- A demolition machine stands on its dozer blades. A guide tube is pushed into each blade end and carries a sliding foot. This piece packs the tube inside the blade, once on top and once below. It is welded to the tube, flush with the side away from the blade's face.
- Distances run along the blade from its middle. The blade's socket ends at 390 mm; the tube runs from 110 to 656 mm.
- The socket is 148 mm high inside, the tube 130 mm high and 60 mm wide. The tube needs about 1 mm of play above and below.
- The socket's inner corners on the blade's face side have a 14 mm radius; that face lies 1 mm from the tube.
- The tube is put in from the end, by hand, on site.
- Worst load: 13 kN upward at the foot's toe, 976 mm out. The tube's inner end is held up by bolts at 97.5 mm.
- Inside the tube a beam presses on the wall at its mouth with 30 kN; that wall is only 4 mm thick.
- Grit and mud.
- 1,200 a year.

The gap is 9 mm above and below the tube, so 8 mm of packing leaves the 1 mm of play. Flat bar of 50 x 8 mm in S355 comes in that size and only needs sawing.

The foot's load puts 13 kN x 0.586 m = 7.6 kNm into the tube at the socket's mouth. Held 292 mm further in, the tube presses on the mouth with 26 + 13 = 39 kN, and this bar takes it. It starts at 300 mm, so 90 mm of it lies inside the socket.

It runs on to the tube's very end at 656 mm, which makes it 356 mm long. There it backs the thin wall where the beam presses, 12 mm of steel in all, and keeps the mouth from spreading.

At 50 mm it is 10 mm narrower than the tube, which leaves room for the socket's corner radius as long as it is welded on flush with the tube's back. Its edge is then 11 mm from the blade's face, where the corner takes only 0.3 mm of the 1 mm of play. In the middle of the tube it would jam, as the corner takes 2.5 mm there. The inner end is sawn at 45 degrees, so that it leads in without catching.

CAD program (FreeCAD, mm):

```python
"""Tongue strip. Above and below the tongue it bears in the blade's mouth, and keeps the tongue's own mouth from spreading; its bevel leads it in"""

import FreeCAD as App
import Part
from FreeCAD import Vector

TONGUE = dict(end=656)  # hollow section; end is from the middle of the blade
TONGUE_STRIP = dict(start=300, w=50, t=8)

c = TONGUE_STRIP
corners = [
    (c["start"], 0),
    (TONGUE["end"], 0),
    (TONGUE["end"], c["t"]),
    (c["start"] + c["t"], c["t"]),
]
points = [Vector(x, -c["w"] / 2, z) for x, z in corners]
face = Part.Face(Part.makePolygon(points + points[:1]))
bar = face.extrude(Vector(0, c["w"], 0))

result = bar
Part.show(result)
```
